A potentiometer reads the angle of a knee hinge, and something has to join its shaft to the hinge pin without passing on the pin's sideways play of about 0.1 mm. The pin's head has a hexagon socket, 8 mm across flats and 4 mm deep; the shaft is 4 mm in diameter with a flat 1 mm from its axis, and enters the socket by 3.5 mm. The torque is only the sensor's own friction, but any backlash shows up as a false angle each time the motion reverses, and 1,000 are needed a year.

Backlash and side load pull in opposite directions: a stiff link with clearance rattles, and a stiff link without it loads the sensor's bearing. A small block of EPDM fitted tight on both sides avoids both.

Outside it is a hexagon 8.3 mm across flats, 0.3 mm over the socket. Inside, the bore is 3.8 mm with its flat 0.9 mm from the axis, 0.2 and 0.1 mm under the shaft. Both faces must stay in contact when the motion reverses, in every block. Moulded rubber commonly varies by 0.2 mm either way on such a hexagon and by 0.1 mm on such a bore. With only 0.1 mm of grip on each, a hexagon could come out at 7.9 mm, 0.1 mm loose in its socket, and a bore at 4.0 mm, with no grip on the shaft. As it is, the loosest block has a hexagon of 8.1 mm and a bore of 3.9 mm, and still grips both by 0.1 mm. The tightest, at 8.5 and 3.7 mm, has its wall squeezed from 2.4 mm to 2 mm, a sixth, and swells out of the socket's open end by less than 1 mm.

About 2 mm of rubber lies between shaft and socket, enough to give by the 0.1 mm that the pin wanders. The length is the socket's full 4 mm. A 0.5 mm chamfer on one end leads the block in.

It is compression moulded, and a core forms the flatted bore, so there is nothing to machine.

The part in FreeCAD (millimetres):

```python
"""Sensor coupling. Over its socket and under its shaft by more than the scatter of moulded rubber, so that it has no backlash."""

import math

import FreeCAD as App
import Part
from FreeCAD import Vector

PIN_SOCKET, PIN_SOCKET_L, POT_SHAFT_D, POT_FLAT = 8, 4, 4, 1

shaft = Part.makeCylinder(POT_SHAFT_D / 2 - 0.1, PIN_SOCKET_L)
shaft = shaft.cut(Part.makeBox(POT_SHAFT_D, POT_SHAFT_D, PIN_SOCKET_L, Vector(POT_FLAT - 0.1, -POT_SHAFT_D / 2, 0)))

corner_r = (PIN_SOCKET / 2 + 0.15) / math.cos(math.radians(30))
corners = [
    Vector(corner_r * math.cos(math.radians(60 * i)), corner_r * math.sin(math.radians(60 * i)), 0)
    for i in range(6)
]
hexagon = Part.Face(Part.makePolygon(corners + [corners[0]]))
coupling = hexagon.extrude(Vector(0, 0, PIN_SOCKET_L))
coupling = coupling.makeChamfer(0.5, [e for e in coupling.Edges if e.CenterOfMass.z < 0.01])
coupling = coupling.cut(shaft)

result = coupling
Part.show(result)
```
